Children tie cardboard figures to this part, which a small servo swings through 180°. We need 2,000 a year, for dry rooms up to 35 °C.

It sits on a bought nylon horn. Datum: the axis, with z = 0 at the underside of the horn's arms.

- Arms 1.4 mm thick, with a 0.3 mm bevel round their underside. Lengths from the axis: 18.4 mm at -x, 16.2 mm at +x, 8.4 mm at ±y. Widths 2 mm from the axis: 7, 5.9 and 4 mm; all tips 4 mm.
- Hub 6.8 mm across, from z = -3.8 to 1.4. Its screw goes in from above and must stay reachable.
- The fixed servo housing tops out at z = -4.6, in a flat that reaches at least 5.7 mm from the axis all round.
- Stay within 30 mm of the axis.
- Tying points for 3 mm cord: some 20 mm or more from the axis, others nearer the hub.
- Peak torque 0.157 N m.
- If the joint to the horn loosens, the part must neither come off nor stop turning.

The loosening rule decides the shape. The horn lies in a pocket open at the top, with its hub down in a bore, so the plate is trapped between arms and housing. Its underside is at z = -4.0. If the epoxy fails it drops 0.6 mm while level, and 1.0 mm of the arms stays in the pocket. The 0.7 mm above their bevel still drives it, with about 5 N near each long arm's end. A figure's weight at one end can tip it on the housing's edge. The pocket's floor then sinks up to 0.6 x 34.6 / (16.2 + 5.7) = 0.95 mm below the 18.4 mm arm's end, and 0.65 mm of that end still lies in the pocket, but only 0.35 mm of it is straight side above the bevel.

The pocket is 1.6 mm deep, which makes the plate 5.6 mm thick. It leaves 0.2 mm a side for glue, and the arms rest on a ledge round a 0.2 mm glue bed.

PLA is printed flat with the pocket up, so it needs no support or mould. A 0.4 mm chamfer takes up the spread of the first layer.

The oval is 50 x 30 mm with six 4 mm holes. The end holes sit 22 mm out; at 20 mm one would cut into the long arm's pocket. Only 1.0 mm of wall remains outside them, and 0.6 mm at the chamfer, the weakest place. Four more holes lie on a 20 mm square.

The part in FreeCAD (millimetres):

```python
"""Oval plate. Here z = 0 is its underside, which is z = -4.0 in the brief; TOWER_Z, SPLINE_Z, HORN_Z and PLATE_Z are heights above the servo's base."""

import FreeCAD as App
import Part
from FreeCAD import Vector

TOWER_Z = 27
SPLINE_Z = 31
SPLINE_L = 3.2
HORN_ARMS = [(180, 18.4, 7, 5, 7), (0, 16.2, 5.9, 4.4, 6), (90, 8.4, 4, 4.5, 2), (270, 8.4, 4, 4.5, 2)]  # way, length, root width, first hole, holes
HORN_TIP_W = 4
HORN_TIP_R = 1.5
HORN_T, HUB_D, HUB_H, LEAD_IN = 1.4, 6.8, 5.2, 0.3
HORN_Z = SPLINE_Z - SPLINE_L
PLATE_L, PLATE_W, PLATE_HOLE_D, PLATE_END_HOLES, PLATE_SQUARE = 50, 30, 4, 44, 20
POCKET_DEPTH, BED_CHAMFER = 1.6, 0.4
POCKET_PLAY, POCKET_R = 0.2, 0.5  # a side, which glue fills; the corners at the arms' ends
GLUE_LINE, GLUE_LEDGE = 0.2, 0.6  # the horn lies on a ledge round a bed of glue
TOWER_GAP = 0.6  # less than half the arms' thickness: the plate is shut in between horn and servo, and can't leave the arms
PLATE_Z = TOWER_Z + TOWER_GAP
PLATE_T = HORN_Z + HUB_H - HORN_T + POCKET_DEPTH - PLATE_Z


def rim(part):
    """The outer edges of a piece's bottom face."""
    return [e for e in part.Edges if e.CenterOfMass.z < 0.01]


def horn_outline(play, tip_r, z, height):
    """Four arms with rounded tips; the two long ones taper from the side of the cross, the two short ones are straight."""
    half_tip, root_x = HORN_TIP_W / 2 + play, HORN_TIP_W / 2
    arms = []
    for way, length, root_w, _, _ in HORN_ARMS:
        half_root, end = root_w / 2 + play, length + play
        points = [(0, -half_root), (root_x, -half_root), (end, -half_tip), (end, half_tip), (root_x, half_root), (0, half_root), (0, -half_root)]
        profile = Part.makePolygon([Vector(x, y, z) for x, y in points])
        arm = Part.Face(profile).extrude(Vector(0, 0, height))
        # the two upright edges at the arm's tip
        tip = [e for e in arm.Edges if e.CenterOfMass.x > end - 0.01 and abs(e.CenterOfMass.y) > half_tip / 2]
        arms.append(arm.makeFillet(tip_r, tip).rotated(Vector(0, 0, 0), Vector(0, 0, 1), way))
    return arms[0].multiFuse(arms[1:]).removeSplitter()


bore_r = HUB_D / 2 + POCKET_PLAY
pocket_z = PLATE_T - POCKET_DEPTH

ellipse = Part.Ellipse(Vector(0, 0, 0), PLATE_L / 2, PLATE_W / 2)
plate = Part.Face(Part.Wire(ellipse.toShape())).extrude(Vector(0, 0, PLATE_T))
plate = plate.makeChamfer(BED_CHAMFER, rim(plate))

pocket = horn_outline(POCKET_PLAY, POCKET_R, pocket_z, POCKET_DEPTH)
pocket = pocket.fuse(Part.makeCylinder(bore_r + BED_CHAMFER, POCKET_DEPTH, Vector(0, 0, pocket_z))).removeSplitter()
plate = plate.cut(pocket)
plate = plate.cut(horn_outline(-GLUE_LEDGE, HORN_TIP_R - GLUE_LEDGE, pocket_z - GLUE_LINE, GLUE_LINE))

plate = plate.cut(Part.makeCylinder(bore_r, PLATE_T + 2, Vector(0, 0, -1)))
plate = plate.cut(Part.makeCone(bore_r, bore_r + LEAD_IN, LEAD_IN, Vector(0, 0, pocket_z - LEAD_IN)))

holes = [(x, y) for x in (-PLATE_SQUARE / 2, PLATE_SQUARE / 2) for y in (-PLATE_SQUARE / 2, PLATE_SQUARE / 2)]
holes += [(-PLATE_END_HOLES / 2, 0), (PLATE_END_HOLES / 2, 0)]
for x, y in holes:
    plate = plate.cut(Part.makeCylinder(PLATE_HOLE_D / 2, PLATE_T + 2, Vector(x, y, -1)))

result = plate.removeSplitter()
Part.show(result)
```
